Inside a wall-hung cooler, the mains electrics need a mounting on the room side of the back plate. That plate seals an electrical cabinet to IP54, so the mounting may not add holes to it. Positions (across, up) are in mm from the unit's centre line and underside, seen from the room.

- Power board: four M3 standoffs at (-121 and -57; 218 and 298)
- Board cover: open rim 81 x 98, centred on (-89, 258), closed by this part
- Mains cord: 6.8 thick, enters through the plate at (-79, 98.5) and runs up to a clip with two M4 studs 20 apart; the clip takes tugs on the cord
- Three M4 earth terminals, bonded to the plate
- Cabinet bolt at (-132.5, 193): M6, its nut 11 across and 4 high, its end possibly standing further in
- Free room: -135 to -44 across, between the ends of the cover screws and the lagged suction pipe; 110 to 322 up
- 3,000 units a year, one in each

Clinched studs and standoffs need holes, and the back plate may have none to spare. This bracket takes them instead: a shallow bridge whose face stands 9 mm clear of the plate on two feet. The feet are spot welded, which pierces nothing, and the welds also carry the earth.

It is 1 mm steel DC01, laser-cut, folded, and powder coated with the back plate; threads and earth seats are masked.

The face is 82 mm wide, so the 81 mm board cover lands on it completely. Its upper bend starts at height 307 mm, just where the cover's rim ends. Below the board sit the clip's two studs and three earth studs, in 4 mm holes. The clip lies straight above the cord's entry, so a tug pulls mainly along the face.

The 9 mm gap lets the 4 mm high bolt nut reach under the left edge. A 10 mm round cut there clears the bolt's end, which would otherwise overlap the edge by 0.5 mm.

The part in CadQuery (millimetres):

```python
"""Electrics bracket."""

import cadquery as cq

SHEET = 1
HEAVY = 1.2
SIDES = (-1, 1)
BACK_Y = -HEAVY
LAP_Y = -HEAVY - SHEET
MOUNTS = [(s * 132.5, z) for s in SIDES for z in (21.5, 193, 426)]  # ISO 261 M6, for the cabinet wall
BOOT_X = -79
BRACKET_X, BRACKET_W, BRACKET_Y, BRACKET_Z = -89, 82, BACK_Y - 10, (150, 309)
POWER_Z = 258
POWER_HOLES = [(BRACKET_X + s * 32, POWER_Z + t * 40) for s in SIDES for t in SIDES]
EARTH_STUDS = [(-112, 164), (-118, 192), (-60, 190)]
CLIP_Z = 166
CLIP_REACH = 10
CLIP_STUDS = [(BOOT_X + s * CLIP_REACH, CLIP_Z) for s in SIDES]

low, high = BRACKET_Z
r, R = SHEET, 2 * SHEET  # inside and outside of each bend
depth = 1 - BRACKET_Y

# A folded strip, with a lap at each end
bracket = (
    cq.Workplane("YZ")
    .workplane(offset=BRACKET_X - BRACKET_W / 2)
    .moveTo(LAP_Y, high + 12)
    .vLineTo(high + r)
    .tangentArcPoint((-r, -r))
    .hLineTo(BRACKET_Y + R)
    .tangentArcPoint((-R, -R))
    .vLineTo(low + R)
    .tangentArcPoint((R, -R))
    .hLineTo(LAP_Y - r)
    .tangentArcPoint((r, -r))
    .vLineTo(low - 12)
    .hLineTo(BACK_Y)
    .vLineTo(low - r)
    .tangentArcPoint((-R, R))
    .hLineTo(BRACKET_Y + R)
    .tangentArcPoint((-r, r))
    .vLineTo(high - R)
    .tangentArcPoint((r, r))
    .hLineTo(BACK_Y - R)
    .tangentArcPoint((R, R))
    .vLineTo(high + 12)
    .close()
    .extrude(BRACKET_W)
)

result = (
    bracket.copyWorkplane(cq.Workplane("XZ"))
    .pushPoints(POWER_HOLES)
    .circle(2.1)
    .cutBlind(depth)
    .pushPoints(EARTH_STUDS + CLIP_STUDS)
    .circle(2)
    .cutBlind(depth)
    .pushPoints(MOUNTS)  # clears a mounting bolt
    .circle(5)
    .cutBlind(depth)
)
```
